A pushrod has to turn a soft foam aileron, on the starboard wing of a small aeroplane, without tearing it. This fitting closes the aileron's inner end and takes the rod. Datum in mm: the hinge line at the aileron's inner end; outboard, aft and down.

- Foam: begins 22 outboard; section there 10.4 thick and 32.8 deep, with a 3.1 trailing edge. Peg holes 2.1 in diameter and 9 deep, at 5.5 and 12 aft.
- Wing: 0.8 inboard of the fitting, and 0.3 ahead of the hinge line.
- Clevis: slot 1.7 wide and 5 deep from its 1.2 pin. The pin sits 13 below the hinge line, its middle 0.8 outboard. The rod runs forward from it.
- Travel: 20° each way.
- Load: 0.18 N m at servo stall, or 14 N at the pin.
- Sun and dew. Yearly need: 3,000.

At 14 N a pin would pull through foam, so the load enters a hard cap that spreads it over the aileron's whole end. ASA suits the outdoors, and injection moulding gives cap, horn and pegs in one shot.

The horn is a plate 1.6 mm thick, which leaves 0.05 mm on each side in the clevis. Its eye has a 3 mm radius, well inside the 5 mm slot, and a 1.3 mm hole for the pin. The plate slants aft, and square to that slant it is 4.7 mm wide at its narrowest. There 14 N × 4.2 mm over a modulus of 5.9 mm³ gives about 10 MPa, low for ASA.

The cap continues the aileron's section, with the nose bevelled for 20° of travel. It is hollow from the inner end, with walls 1.0 to 1.3 mm thick above and below, to save mass and limit sink marks. It does not avoid them: the nose stays solid, up to 3.8 mm thick, and so do the last 5 mm at the trailing edge, up to 4.5 mm thick. Both will sink a little, which mars the looks but takes away no clearance. Two tapered pegs, 8 mm long, locate it in the foam while the glue sets.

The model, in FreeCAD:

```python
"""Aileron horn right. The origin is the hinge line at the aileron's inner end; outboard is -x, aft +y and down -z."""

import math
import FreeCAD as App
import Part
from FreeCAD import Vector

EDGE = 3.1  # trailing edges, as thin as bead foam fills
WING = {  # x; leading edge y, trailing edge y; their heights; thickness; camber
    248: (5, 187, 2, 0, 20, 6.5), 572: (22, 161, 4, 5, 15, 4.5)}
AILERON_IN, AILERON_OUT = (248, 154), (572, 133)  # the hinge line's ends
THROW = 20
HINGE_GAP, CAP_LENGTH = 0.3, 22
PEG_D = 2
PEG_LENGTH = 8
PEGS = (5.5, 12)
HORN_ARM, HORN_THICK, HORN_EYE = 13, 1.6, 3
ROD_HOLE = 1.3
X_AXIS = Vector(1, 0, 0)


def mean_line(x, y):
    front, back, z_front, z_back, _, camber = WING[x]
    s = (y - front) / (back - front)
    rise = camber * (1 - ((s - 0.4) / (0.4 if s < 0.4 else 0.6)) ** 2)
    return Vector(x, y, z_front + (z_back - z_front) * s + rise)


AILERON_LINE = mean_line(*AILERON_OUT) - mean_line(*AILERON_IN)
SPAN = AILERON_LINE.Length
SURFACE = ((5.2, 33.2, 0), (4.9, 27.8, 1.6))  # at the inner and the outer end: half thickness, chord, height of the trailing edge


def polygon_x(x, points):
    """A closed polygon across the x axis, from its (y, z) points."""
    return Part.makePolygon([Vector(x, y, z) for y, z in points + points[:1]])


def surface_sizes(x):
    return [a + (b - a) * x / SPAN for a, b in zip(*SURFACE)]


def surface_section(x, inset=0.0):
    """A wedge whose nose is bevelled for the throw."""
    half, chord, lift = surface_sizes(x)
    shoulder = HINGE_GAP + (half - 0.5) * math.tan(math.radians(THROW))
    top = [(HINGE_GAP + inset, 0.5), (shoulder + inset, half - inset), (chord - inset, EDGE / 2 - inset)]
    return polygon_x(x, [(y, side * z + lift * (y > shoulder + 1)) for side in (1, -1) for y, z in top[::side]])


def room_section(x, wall=1, draft=0.6):
    """The hollow's outline, which narrows with the draft."""
    half, chord, _ = surface_sizes(0)
    slope = (half - EDGE / 2) / chord
    inset = x * math.tan(math.radians(draft))
    front, back = 4 + inset, (half - 2.1) / slope - inset

    def height(y):
        return half - slope * y - wall - inset * math.hypot(1, slope)

    return polygon_x(x, [(front, -height(front)), (back, -height(back)), (back, height(back)), (front, height(front))])


def cap_room():
    """The hollow in a horn fitting, open at its inner end."""
    return Part.makeLoft([room_section(0), room_section(CAP_LENGTH - 1.5)], True, True)


def horn_fitting():
    """Closes a surface's inner end and is pegged to it."""
    half = surface_sizes(0)[0]
    fitting = Part.makeLoft([surface_section(0, -0.1), surface_section(CAP_LENGTH, 0.12)], True, True)

    outline = polygon_x(0, [(3, 1 - half), (2.4, -half - 2), (-HORN_EYE, -HORN_ARM), (HORN_EYE, -HORN_ARM - 0.5), (14, -1.5)])
    horn = Part.Face(outline).extrude(X_AXIS * HORN_THICK)
    eye = Part.makeCylinder(HORN_EYE, HORN_THICK, Vector(0, 0, -HORN_ARM), X_AXIS)
    horn = horn.fuse(eye).removeSplitter()
    fitting = fitting.fuse(horn).removeSplitter()
    fitting = fitting.cut(Part.makeCylinder(ROD_HOLE / 2, 6, Vector(-1, 0, -HORN_ARM), X_AXIS))

    fitting = fitting.cut(cap_room())
    pegs = [Part.makeCone(PEG_D / 2, PEG_D / 2 - 0.1, PEG_LENGTH, Vector(CAP_LENGTH, y, 0), X_AXIS) for y in PEGS]
    return fitting.multiFuse(pegs).removeSplitter()


part = horn_fitting()

result = part.mirror(Vector(0, 0, 0), X_AXIS)
Part.show(result)
```
